- Closes a service opening in the side wall of an outdoor high-voltage cabinet. Datum: the opening's centre.
- The opening is 610 wide and 1160 mm high. A foam frame, 12 mm wide, starts 3 mm outside its edge.
- Flat bars, 20 wide and 4 mm thick, lie between cover and wall, centred 331 mm to each side and 606 mm up and down. They stop the foam at the right squeeze; it pushes back with about 640 N.
- The wall has M6 threads along the side bars at 0, 303 and 606 mm up and down, and one at the bottom middle.
- Two wall hooks, 3 mm thick and 10 mm high with their 3 mm nose, carry the cover at 290 mm to each side, 609 mm up, while it is fitted.
- At the top middle the cover must be earthed, by a joint that can be undone only from inside. The wall has an upright slot for it, 7.5 x 11 mm, centred 607.75 mm up.
- IP23, no reliance on paint. 400 a year.

This cover must seal, hang by itself while one person fits it, and stay shut to anyone outside. It is a flat 304 sheet, 686 x 1236 x 1.5 mm, only laser cut: the bars behind it stiffen its edges, so it needs no folds.

It extends 12 mm past the screw lines and so covers the bars. Eleven 7.5 mm holes leave M6 screws 0.75 mm of play all round. No two neighbours are more than 331 mm apart, and the foam's push comes to about 640 / 12 = 53 N at each fixing.

The twelfth fixing, at the top middle, is a 6 mm seat for a clinched M6 stud. Its nut sits inside the cabinet, so it earths the cover and holds its top against anyone outside. It does not lock the rest: once the eleven screws are out, a pull of 100 N at the lower edge bends the cover out by some 200 mm, bars and all, and opens a way to live parts. These M6 screws therefore have pinned hexagon sockets, which a common key does not fit. The pinned key must be kept with the door's key, since it too opens a way to live parts.

Two slots, 4.5 x 11 mm, pass over the hooks when the cover is held 3.5 mm high, and then drop behind their noses. Slots and screw holes all lie outside the foam, so water that enters them does not reach the opening.

The part in CadQuery (millimetres):

```python
"""Side cover. x runs across and y up from the opening's centre; z = 0 is the cover's back, 4 mm off the wall.

In the names, Y is across and Z is up.
"""

import cadquery as cq

WALL_T = 1.5
CORNER_R = 4
HATCH_W = 610
HATCH_H = 1160
COVER_LAP = 38
COVER_SCREW_OUT = 26
COVER_SCREW_Y, COVER_SCREW_ZS = HATCH_W / 2 + COVER_SCREW_OUT, [k * (HATCH_H / 2 + COVER_SCREW_OUT) / 2 for k in range(-2, 3)]
COVER_SCREWS = [(s * COVER_SCREW_Y, z) for s in (-1, 1) for z in COVER_SCREW_ZS] + [(0, COVER_SCREW_ZS[0])]  # into clinch nuts behind the wall; the screws have pinned hexagon sockets
COVER_LOCK = (0, COVER_SCREW_ZS[-1])  # a stud with its nut inside: it earths the cover, and only the unlocked door leads to it
HOOK_Y = 290
HOOK_Z = 609
HOOK_SLOT = (4.5, 11)
COVER_HOLE = 7.5
BOND_D = 6  # the seat of the clinched M6 stud

cover = (
    cq.Workplane("XY")
    .box(HATCH_W + 2 * COVER_LAP, HATCH_H + 2 * COVER_LAP, WALL_T, centered=(True, True, False))
    .edges("|Z")
    .fillet(CORNER_R)
    .faces(">Z")
    .workplane(origin=(0, 0, 0))
    .pushPoints(COVER_SCREWS)
    .hole(COVER_HOLE)
    .pushPoints([COVER_LOCK])
    .hole(BOND_D)
    .pushPoints([(s * HOOK_Y, HOOK_Z - HOOK_SLOT[1] / 2) for s in (-1, 1)])
    .rect(*HOOK_SLOT)
    .cutThruAll()
)

result = cover
```
